Two upright posts form the mast of an inspection robot, on which a camera carriage runs. Heights are above the floor; depths are from the post's front face.

- Ends at 189 and 1,646 mm, each bolted to a plate by two M8 screws 24 and 58 mm deep.
- Front: a rail 15 mm wide from 610 to 1,630 mm, M4 every 60 mm from 640; one rail lies against 4 mm pins at 670, 1,120 and 1,570 mm.
- Front: two cross bridges, centred at 469 and 531.8 mm, each with two M5 screws 13 mm apart and a 4 mm dowel; a sheet rib, M5 at 596 mm.
- Back: M5 at 456 and 833 mm, M4 at 1,000 and 1,170 mm.
- Sides: M3 for switches at 640, 680 and 1,602 mm; M4 for a chain at 1,178 and 1,192 mm.
- A sideways push of 100 N at the top, shared by both posts.
- 200 a year.

Most pieces of the mast bolt to these posts, so the section is drawn for threads as much as for stiffness. An extruded profile gives both in one cut: 6063-T6, 40 × 80 mm with 4.5 mm walls.

A 9 mm spine runs down the middle plane. Rail and bridge screws enter it from the front and get 12 to 13 mm of thread, where the wall alone would give 4.5. Two round cores in the spine, 6.8 mm across, are ready for M8 threads, 24 mm deep at each end. No welding or end blocks are needed.

Strength is no issue: 50 N at 1,457 mm is 73 N m, and over at least 13,000 mm³ that is under 6 MPa.

Both posts get the same holes, including those that only one side uses. There is then one drilling jig and one spare part. Anodising keeps the ammonia off.

The model, in FreeCAD:

```python
"""Mast post."""

import FreeCAD as App
import Part
from FreeCAD import Vector

SIDES = (-1, 1)
UP, DOWN, LEFT, RIGHT, FRONT, BACK = Vector(0, 0, 1), Vector(0, 0, -1), Vector(-1, 0, 0), Vector(1, 0, 0), Vector(0, -1, 0), Vector(0, 1, 0)
PITCH = {3: 0.5, 4: 0.7, 5: 0.8, 6: 1, 8: 1.25}  # ISO metric coarse threads
DOWEL = 4  # ISO 2338 pins, in reamed holes
DECK = 170
DECK_T = 3
FRAME_TOP = DECK - DECK_T
TOP = 1660
CAP_T = 2
COVER_TOP = TOP - CAP_T
PAD_T = 10
FOOT_T = 12
POST = (40, 80)
POST_Y = -46
POST_WALL = 4.5
POST_CORES = (24, 58)
POST_THREAD = 24
CROWN_T = 12
POST_Z = (FRAME_TOP + PAD_T + FOOT_T, COVER_TOP - CROWN_T)
RAIL_Z = 610
RAIL_L = 1020
RAIL_PITCH = 60
RAIL_ROW = [RAIL_Z + RAIL_PITCH * (k + 0.5) for k in range(RAIL_L // RAIL_PITCH)]
RAIL_W, RAIL_PIN_ZS = 15, (670, 1120, 1570)  # the left rail is laid against three pins; the right one is tightened as the carriage runs along it
DOWEL_X = (RAIL_W + DOWEL) / 2
BRIDGE_T = 26
THRUST_Z = 545
MOTOR_Z = 456
BRIDGE_PITCH = 13
NIP = 0.2  # the thrust bearings stand proud of their bridge, so that the keeper clamps them
THRUST_BRIDGE_Z = THRUST_Z - NIP - BRIDGE_T
RIB_SCREW_Z = 596
SWITCH_ZS, SWITCH_YS = (640, 680, 1602), (-36, -24)
CHAIN_FEET = [(24, 1178), (24, 1192)]
PILLAR_ZS = (456, 833)
BAY_ZS = (1000, 1170)


def holes(shape, points, face, d, depth):
    """Holes into a face that looks along face."""
    return shape.cut([Part.makeCylinder(d / 2, depth, Vector(*p), face * -1) for p in points])


def tapped(shape, points, face, d, depth):
    """Blind threads, drilled three pitches deeper."""
    shape = holes(shape, points, face, d, depth)
    return holes(shape, points, face, d - PITCH[d], depth + 3 * PITCH[d])


def outline(z, points):
    """A level face through corners (u, v)."""
    corners = [Vector(u, v, z) for u, v in points]
    return Part.Face(Part.makePolygon(corners + corners[:1]))


def both(half):
    """A symmetric outline from its right half."""
    return [*half, *((-u, v) for u, v in half[::-1])]


BRIDGE_LEVELS = [z + BRIDGE_T / 2 for z in (THRUST_BRIDGE_Z, MOTOR_Z)]
BRIDGE_ZS = [z + k * BRIDGE_PITCH / 2 for z in BRIDGE_LEVELS for k in SIDES]
POST_DOWELS = [(DOWEL_X, 0, z) for z in [*BRIDGE_LEVELS, *RAIL_PIN_ZS]]


def post_voids():
    """The four hollows of the mast profile, between its walls, its spine and the bosses round its two cores."""
    x, spine, voids = POST[0] / 2 - POST_WALL, 4.5, []
    for core, (a, b) in zip(POST_CORES, ((POST_WALL, (POST[1] - POST_WALL) / 2), ((POST[1] + POST_WALL) / 2, POST[1] - POST_WALL))):
        void = [(spine, a), (x, a), (x, b), (spine, b), (spine, core + 7), (spine + 3, core + 3), (spine + 3, core - 3), (spine, core - 7)]
        voids += [[(s * u, v) for u, v in void] for s in SIDES]
    return voids


POST_OUTLINE = both([(POST[0] / 2 - 1, 0), (POST[0] / 2, 1), (POST[0] / 2, POST[1] - 1), (POST[0] / 2 - 1, POST[1])])

post = outline(POST_Z[0], POST_OUTLINE).extrude(UP * (POST_Z[1] - POST_Z[0]))
post = post.cut([outline(0, void).extrude(UP * TOP) for void in post_voids()])
post = holes(post, [(0, v, 0) for v in POST_CORES], DOWN, 6.8, TOP)
for z, face in zip(POST_Z, (DOWN, UP)):
    post = holes(post, [(0, v, z) for v in POST_CORES], face, 8, POST_THREAD)
post = tapped(post, [(0, 0, z) for z in RAIL_ROW], FRONT, 4, 12)
post = tapped(post, [(0, 0, z) for z in [*BRIDGE_ZS, RIB_SCREW_Z]], FRONT, 5, 13)
post = holes(post, POST_DOWELS, FRONT, DOWEL, POST_WALL)
post = tapped(post, [(0, POST[1], z) for z in PILLAR_ZS], BACK, 5, 11)
post = tapped(post, [(0, POST[1], z) for z in BAY_ZS], BACK, 4, 10)
post = holes(post, [(-POST[0] / 2, y - POST_Y, z) for y in SWITCH_YS for z in SWITCH_ZS], LEFT, 3, POST_WALL)
post = holes(post, [(POST[0] / 2, y - POST_Y, z) for y, z in CHAIN_FEET], RIGHT, 4, POST_WALL)

result = post.removeSplitter()
Part.show(result)
```
